A belt idler sits on the front of a rectangular aluminium tube, on an M5 x 25 screw that passes 14 mm of idler and the tube's 6 mm front wall. The wall has a slot that lets the screw shift 3 mm each way along the tube to tension the belt. This piece is the screw's nut inside the tube, where no spanner reaches, so the fitter must be able to tighten the screw with one key from the front. The cavity is 64 mm high and 44 mm deep, and its open end lies 16 mm from the slot's middle. A sheet cover stands 1 mm beyond that end. The belt pulls the screw along the tube with up to 400 N. One is needed per machine, 120 a year.

The nut must hold itself, so it is a tall plate that the tube keeps from turning. At 62.5 mm it slides in the 64 mm cavity with 1.5 mm to spare. It is 20 mm wide, so its rounded corners meet the walls after about 7 degrees of turn.

Half that width is 10 mm, but turned against the walls the plate reaches 13.5 mm from the screw. With the screw at the outer end of its slot, 13 mm remain to the tube's end, so a corner can stand out by 0.5 mm. That leaves 0.5 mm to the cover.

It is 5 mm S235, laser-cut, tapped M5 and zinc plated. The screw's 25 mm are used up exactly by idler, wall and plate, and the thread is as long as its diameter. Tightened to 4 N m, the screw clamps with about 4 kN. At a friction of 0.15 that holds 600 N against the belt's 400 N.

The model, in CadQuery:

```python
"""Idler nut."""

import cadquery as cq

RAIL_EDGE = 2
BEAM_H = 80
BEAM_WALL = 8
BEAM_FACE = BEAM_WALL - RAIL_EDGE
IDLER_NUT_T = 5
X_IDLER_AXLE_D = 5

plate = (
    cq.Workplane("XY", origin=(0, BEAM_FACE, 0))
    .box(20, IDLER_NUT_T, BEAM_H - 2 * BEAM_WALL - 1.5, centered=(True, False, True))
    .edges("|Y")
    .fillet(2)
    .faces("<Y")
    .workplane()
    .hole(X_IDLER_AXLE_D)
)

result = plate
```
